A wound stator needs an insulating end piece between its steel core and the coil ends. Zero is the core's end face; sizes are in mm.

The core has a 31 bore and twelve teeth, 3.6 wide, the first at 15° and then every 30°. Its slots end 24.9 from the axis, measured along a tooth. At the bore each tooth spreads into a shoe 6 wide, which ends at radius 16.35. Film liners in the slots stand 1.8 out of the core. After winding, a wedge up to 4.2 wide goes into the middle of each slot, between radii 16.3 and 25.2, and stands 5.5 out of the core. Four holes of 1.5 are free for locating, at radius 25.75 and 45°, 165°, 195° and 315°.

A machine winds 50 turns of 0.56 wire round each tooth, between radii 17 and 24.6. Over the bare tooth end the winding builds up 1.8 at the inner radius and 3.8 at the outer.

A metal ring of 53.6 bore surrounds the piece from 5.5 outward, and a plate stands at 8.3. The rotor needs the bore clear. Windings run at about 120 °C. 5,000 pieces yearly.

The wire is pulled tight round every tooth end, so the piece needs a smooth saddle there and a wall on each side to stop turns sliding off. I mould all twelve as one ring in PBT with 30% glass, flame-retardant, which stands the heat and saves handling loose caps.

Each saddle is 2.4 mm high with 0.6 mm corners. That lifts the wire over the liner's edge, which stands out 1.8 mm. The coil then reaches 4.2 mm at its inner end and 6.2 mm at its outer end, so the inner cheeks are 5 mm high and the outer wall 7 mm.

The ring is 53.2 mm across and slips inside the metal ring round it. Its walls narrow by 0.5° a side away from the core, so the mould parts at the face that lies on the steel.

Four pegs, 1.4 mm thick and 2 mm long, drop into the core's holes. Their uneven spacing lets the ring fit one way only.

CAD program (build123d, mm):

```python
"""Front insulator."""

from math import cos, radians, sin, tan
from build123d import *

DRAFT = 1
SLOTS = 12
STATOR_BORE = 31
HALF_PITCH = 180 / SLOTS
TOOTH_W = 3.6
YOKE_AT = 24.9
SHOE_W = 6
SHOE_AT = 15.8
NECK_AT = 16.35
APEX_R = 5
PEG_AT = 25.75
PEG_D = 1.4
PEG_L = 2
PEG_ANGLES = (45, 165, 195, 315)
LINER_OVER = 1.8
LIP_GAP = 1.8
INSULATOR_D, INSULATOR_H, INSULATOR_DRAFT, CHEEK_H, CHEEK_W, SADDLE_R = 53.2, 7, 0.5, 5, 4.2, 0.6
SADDLE_H = LINER_OVER + SADDLE_R
COIL_FROM = 17
BOSS_FROM, BOSS_Z = 13.8, 1.5  # for terminal bosses, which this piece does without
TERMINAL_D = 0.8
TERMINAL_AT = 15.1
TERMINAL_SPAN = 3.6
TERMINAL_Z = 2.4


def polar(r, angle):
    return r * cos(radians(angle)), r * sin(radians(angle))


def slope(length, angle):
    return length * tan(radians(angle))


PEGS = [polar(PEG_AT, a) for a in PEG_ANGLES]


def section(points):
    with BuildSketch(Plane.XZ) as sketch:
        Polygon(*points, align=None)
    return sketch.sketch


def closed(profile, r):
    """The section between a turned profile and the radius r."""
    return section([(r, profile[0][1]), *profile, (r, profile[-1][1])])


def cone(r, z0, z1, draft):
    """The section of a moulded boss or core that narrows from z0 to z1, or widens if the draft is negative."""
    return closed([(r, z0), (r - slope(abs(z1 - z0), draft), z1)], 0)


BASE = (Align.CENTER, Align.CENTER, Align.MIN)
HANG = (Align.CENTER, Align.CENTER, Align.MAX)


def beside_lane(x, lane):
    """How far from a tooth's middle a lane down the middle of the slot begins."""
    return slope(x, HALF_PITCH) - lane / 2 / cos(radians(HALF_PITCH))


def tooth_end(terminals):
    """The saddle over one tooth and the cheek over its shoe. The boss for two terminal pins is an option, not used here."""
    width = SHOE_W if terminals else CHEEK_W
    tip = NECK_AT - (NECK_AT - SHOE_AT) * (width - TOOTH_W) / (SHOE_W - TOOTH_W)
    cheek = [(SHOE_AT - 1, -width / 2), (tip, -width / 2), (NECK_AT, -TOOTH_W / 2), (COIL_FROM, -TOOTH_W / 2)]
    with BuildPart() as part:
        with BuildSketch(Plane.YZ.offset(NECK_AT)) as saddle:
            Trapezoid(TOOTH_W, SADDLE_H, 90 - DRAFT, align=(Align.CENTER, Align.MIN))
            fillet(saddle.vertices().group_by(Axis.Y)[-1], SADDLE_R)
        extrude(amount=YOKE_AT + 0.5 - NECK_AT)
        with BuildSketch():
            Polygon(*cheek, *[(x, -y) for x, y in cheek[::-1]], align=None)
        extrude(amount=CHEEK_H, taper=INSULATOR_DRAFT)
        bore = STATOR_BORE / 2
        revolve(cone(bore, BOSS_Z, 0, -DRAFT) if terminals else cone(bore, 0, CHEEK_H, -INSULATOR_DRAFT), Axis.Z, mode=Mode.SUBTRACT)
        if terminals:
            with BuildSketch(Plane.XY.offset(BOSS_Z)):
                Polygon(*[(x, side * min(beside_lane(x, LIP_GAP), SHOE_W / 2 - 0.1)) for x, side in
                          ((BOSS_FROM, -1), (SHOE_AT - 0.1, -1), (SHOE_AT - 0.1, 1), (BOSS_FROM, 1))], align=None)
            extrude(amount=CHEEK_H - BOSS_Z, taper=INSULATOR_DRAFT)
            with Locations(*[(TERMINAL_AT, side * TERMINAL_SPAN / 2, TERMINAL_Z) for side in (-1, 1)]):
                Cylinder(TERMINAL_D / 2, CHEEK_H, align=BASE, mode=Mode.SUBTRACT)
    return part.part


height = INSULATOR_H
terminals = False

with BuildPart() as part:
    revolve(cone(INSULATOR_D / 2, 0, height, INSULATOR_DRAFT), Axis.Z)
    with BuildSketch() as yoke:
        RegularPolygon(YOKE_AT, SLOTS, major_radius=False)
        fillet(yoke.vertices(), APEX_R)
    extrude(amount=height, taper=-INSULATOR_DRAFT, mode=Mode.SUBTRACT)
    with PolarLocations(0, SLOTS, HALF_PITCH):
        add(tooth_end(terminals))
    with Locations(*PEGS):
        Cylinder(PEG_D / 2, PEG_L, align=HANG)
    chamfer(part.edges().group_by(Axis.Z)[0], 0.3)

result = part.part
```
